The rod joins an air cylinder's piston to the tool plate. Measure from its front end.

That end stands 2 mm deep in a 16.4 mm recess in the plate, and an M8 bolt enters it by 12 mm. The piston's front face must sit at 54.5 mm. The piston is 7.5 mm thick with a 12 mm hole; behind it a holder has a 12 mm pilot, 2 mm deep. An 11.5 x 1.5 mm O-ring in the piston's rear face seals round the rod. An M8 screw through the holder clamps both with 9.4 kN, entering the rod by 12 mm.

In between, the rod slides in a 16.01 mm bush and a 16 mm lip seal. The seal comes no nearer than 11 mm to the front end, but is pushed over that end at assembly. Hard stops put 3.5 kN through the rod, pulling and pushing. The fitter must be able to hold it still from above, in a 10 mm gap behind the plate.

Ready-made cylinder rod already has the surface that a lip seal needs: C45, ground, hard chromed and polished, 15.97 mm. Only the ends need work, so I turn and tap them and mill two flats.

The rear spigot is 11.93 mm across and 9 mm long. I turn it smooth for the O-ring, with a 30° lead at its end. It passes through the piston and 1.5 mm into the holder's pilot, so it centres both but stops 0.5 mm short of the pilot's floor. The screw therefore clamps the piston against the shoulder, not the spigot. The spigot keeps 61 mm² round its thread: about 9,400 / 61 = 154 MPa.

Both threads are 14.5 mm deep for the 12 mm that the screws enter. The flats, 14 mm across and 9 mm long, take a spanner. They run out on 30° ramps that end at 10.7 mm, short of the seal in service, and the front edge has the same slope, so the seal slides over both at assembly.

The model, in CadQuery:

```python
"""Piston rod."""

from math import radians, tan
import cadquery as cq

STROKE = 25
ROD_D = 16
EDGE = 0.3  # broken edges and small lead-ins
LEAD_ANGLE = 30  # lead-ins that a seal passes
M8 = (8, 1.25, 6.8)
PLATE_GAP = 10 + STROKE
ROD_SEAT = 2  # depth of the rod's recess in the plate
ROD_THREAD, ROD_DRILL_DEPTH = 14.5, 17  # M8 in both ends of the piston rod
ROD_FLATS, ROD_FLATS_L = 14, 9  # for a spanner from above, behind the plate; in service they never reach the seal
ROD_CHAMFER = 0.5
PISTON_ROD_D = 15.97
ROD_START = -PLATE_GAP - ROD_SEAT
BUMPER_T = 4.5
BUMPER_SEAT_DEPTH = 2
NOSE_END = 15
NOSE_FLOOR = NOSE_END - BUMPER_SEAT_DEPTH
PISTON_X = NOSE_FLOOR + BUMPER_T
SPIGOT_D = 11.93
SPIGOT_L = 9
PISTON_ROD_L = PISTON_X - ROD_START  # plate end to shoulder


def lead_length(radial):
    """Length of a seal lead-in that drops by radial."""
    return radial / tan(radians(LEAD_ANGLE))


def half_section(*points):
    """The sketch of a round piece, from (diameter, z) corners."""
    return cq.Workplane("XZ").polyline([(d / 2, z) for d, z in points]).close()


def tapped_hole(body, face, thread, thread_depth, drill_depth, edge=EDGE):
    """A countersunk tapped hole in the middle of the selected end face."""
    major, _, drill = thread
    return (
        body.faces(face).workplane(origin=(0, 0, 0)).hole(major, thread_depth)
        .faces(face).workplane(origin=(0, 0, 0)).hole(drill, drill_depth)
        .faces(face).edges(cq.selectors.RadiusNthSelector(0)).chamfer(edge)
    )


end = PISTON_ROD_L + SPIGOT_L
rod = half_section(
    (0, 0), (PISTON_ROD_D - 2 * ROD_CHAMFER, 0), (PISTON_ROD_D, lead_length(ROD_CHAMFER)), (PISTON_ROD_D, PISTON_ROD_L),
    (SPIGOT_D, PISTON_ROD_L), (SPIGOT_D, end - lead_length(EDGE)), (SPIGOT_D - 2 * EDGE, end), (0, end),
).revolve(360, (0, 0, 0), (0, 1, 0))
for face in ("<Z", ">Z"):
    rod = tapped_hole(rod, face, M8, ROD_THREAD, ROD_DRILL_DEPTH)

# Spanner flats, run out on a ramp that the rod seal can pass.
flat, outside = ROD_FLATS / 2, ROD_D / 2
flat_cut = (
    cq.Workplane("YZ")
    .polyline([(flat, 0), (outside, 0), (outside, ROD_FLATS_L + lead_length(outside - flat)), (flat, ROD_FLATS_L)])
    .close()
    .extrude(outside, both=True)
)
rod = rod.cut(flat_cut).cut(flat_cut.mirror("XZ"))

result = rod
```
